In a toy truck's battery bay, neighbouring AA cells lie side by side, pointing opposite ways. This piece joins the plus of one to the minus of the next. Heights are from the cells' axes, which are 15.5 mm apart.

- The bay's roof is at 7.15 mm and is 2 mm thick. Above each axis it has a slot, 4 mm wide and 0.5 mm across.
- The door's inner face is at −7.85 mm.
- Beside the plus position, ribs come down from the roof to −3 mm, crossing the contact's plane. They leave 8.8 mm between them and stop a reversed cell from touching.
- On the minus axis, a spring 4.8 mm across is soldered on and presses with about 6 N.
- Peak current is 3 A.
- No wire is attached. The cells are changed by hand, so the piece must stay put.
- Dry air, up to 40 °C.
- Two go in each truck: 200,000 a year.

The ribs decide the shape: a straight link between the two axes would run into them. So two upright legs, 7 mm wide, are joined by a bar at the bottom, from −6.85 to −3.85 mm. The bar passes 0.85 mm below the ribs and 1 mm above the door.

The whole outline is flat, so it is blanked in one stroke from 0.5 mm spring steel and nickel plated for soldering.

Each leg ends in a tang that enters its slot. Barbs 4.4 mm wide bite into the 4 mm slot, and two such anchors keep the piece from turning when a cell is pulled out.

The bar's section is 3 × 0.5 mm. Over 15.5 mm that is about 2 milliohms in steel, so 3 A loses under 0.02 W.

The part in FreeCAD (millimetres):

```python
"""Bridge contact."""

import FreeCAD as App
import Part
from FreeCAD import Vector

CELL_D = 14.3
CELL_GAP = 15.5
CONTACT_T = 0.5
CONTACT_W = 7
TANG_W = 4


def both_sides(half):
    """A whole outline from its right half."""
    return half + [(-x, y) for x, y in reversed(half)]


def contact_leg():
    """One cell's plate; y runs up from the cell's axis, and its barbed tang passes the bay's roof."""
    roof, leg, tang = CELL_D / 2, CONTACT_W / 2, TANG_W / 2
    outline = both_sides([
        (leg, 0.3 - roof),
        (leg, roof),
        (tang - 0.1, roof),
        (tang - 0.1, roof + 0.5),
        (tang + 0.2, roof + 0.5),
        (tang + 0.2, roof + 1),
        (tang - 0.3, roof + 3),
        (tang - 0.3, roof + 6.2),
    ])
    points = [Vector(x, y, 0) for x, y in outline]
    wire = Part.makePolygon(points + points[:1])
    return Part.Face(wire).extrude(Vector(0, 0, CONTACT_T))


bar = Part.makeBox(CELL_GAP, 3, CONTACT_T, Vector(-CELL_GAP / 2, 0.3 - CELL_D / 2, 0))
contact = bar.multiFuse([
    contact_leg().translated(Vector(-CELL_GAP / 2, 0, 0)),
    contact_leg().translated(Vector(CELL_GAP / 2, 0, 0)),
]).removeSplitter()

result = contact
Part.show(result)
```
